- First gear of a micro servo, on the shaft of a small brushed motor.
- Shaft: knurled end Ø1.015 mm, tip 1.5 mm above the gear deck (z = 0).
- Wheel to drive: 31 teeth, module 0.3, 20 degrees, shifted inward by 0.55 module, at 5.7 mm centres, z = 0.15 to 0.75. It may rise 0.25 mm.
- A larger wheel on the same axis as that one, radius 4.94 mm, overhangs from z = 2.05.
- 1.58 mN m at stall; up to 24,500 rpm with sharp reversals.
- 300,000 pieces a year, low cost.

The centres allow 2 x 5.7 / 0.3 = 38 teeth, and the wheel has 31, so seven are left. So few would be deeply undercut. A shift of 0.55 module removes nearly all of that, and the tips are turned down to 2.92 mm because full-height teeth would end in a point.

The load is light: 1.58 / 1.05 = 1.5 N on the teeth. Free-cutting C360 brass is enough and is quick to turn and hob from bar.

The pinion is 1.4 mm long, more than twice the wheel's face. The extra length grips the shaft and keeps the mesh full when the wheel rises. It starts 0.1 mm above the deck and ends flush with the shaft, 0.55 mm below the overhanging wheel.

A round broach sizes the bore to 1.0 mm, and the shaft's knurl bites into the brass. About 0.34 mm of metal remains between bore and tooth root.

The part in CadQuery (millimetres):

```python
"""Motor pinion. z = 0 is its lower end, 0.1 mm above the gear deck. Only foot and top count from the base of the case, 14.7 mm below the deck."""

from math import acos, cos, degrees, radians, sin, tan
import cadquery as cq

BACKLASH = 0.015


class Gear:
    def __init__(
        self,
        module,
        teeth,
        shift,
        foot,  # height of the teeth's lower end in the case
        face,
        pressure_angle=20,
        stub_d=0,  # outside diameter, where the teeth are cut short
        backlash=BACKLASH,
    ):
        self.module = module
        self.teeth = teeth
        self.shift = shift
        self.foot = foot
        self.face = face
        self.pressure_angle = pressure_angle
        self.backlash = backlash

        self.pitch_r = module * teeth / 2
        self.tip_r = stub_d / 2 or self.pitch_r + module * (shift + 1)
        self.root_r = self.pitch_r + module * (shift - 1.25)
        self.top = foot + face


MODULE = 0.3  # the shop's finest hob; the first three stages would be module 0.2
MOTOR_PINION = Gear(MODULE, 7, 0.55, 14.8, 1.4, stub_d=2.92)
MOTOR_SHAFT_D = 1


def polar(r, angle):
    return r * cos(radians(angle)), r * sin(radians(angle))


def gear_outline(gear):
    """Involute teeth, the first one on +x."""
    pressure = radians(gear.pressure_angle)
    base_r = gear.pitch_r * cos(pressure)
    thickness = gear.module * (radians(90) + 2 * gear.shift * tan(pressure)) - gear.backlash

    def flank_point(r, side, turn):
        # radial below the base circle
        roll = acos(min(base_r / r, 1))
        return polar(r, turn + side * degrees(thickness / (2 * gear.pitch_r) + tan(pressure) - pressure - tan(roll) + roll))

    radii = [base_r, (base_r + gear.tip_r) / 2, gear.tip_r]
    step = 360 / gear.teeth
    outline = cq.Workplane("XY").moveTo(*flank_point(gear.root_r, -1, 0))
    for i in range(gear.teeth):
        turn = i * step
        right = [flank_point(r, -1, turn) for r in radii]
        left = [flank_point(r, 1, turn) for r in reversed(radii)]
        outline = (
            outline.lineTo(*right[0])
            .spline(right[1:], includeCurrent=True)
            .threePointArc(polar(gear.tip_r, turn), left[0])
            .spline(left[1:], includeCurrent=True)
            .lineTo(*flank_point(gear.root_r, 1, turn))
            .threePointArc(polar(gear.root_r, turn + step / 2), flank_point(gear.root_r, -1, turn + step))
        )
    return outline.close()


result = (
    gear_outline(MOTOR_PINION)
    .extrude(MOTOR_PINION.face)
    .faces(">Z")
    .workplane(origin=(0, 0, 0))
    .hole(MOTOR_SHAFT_D)
)
```
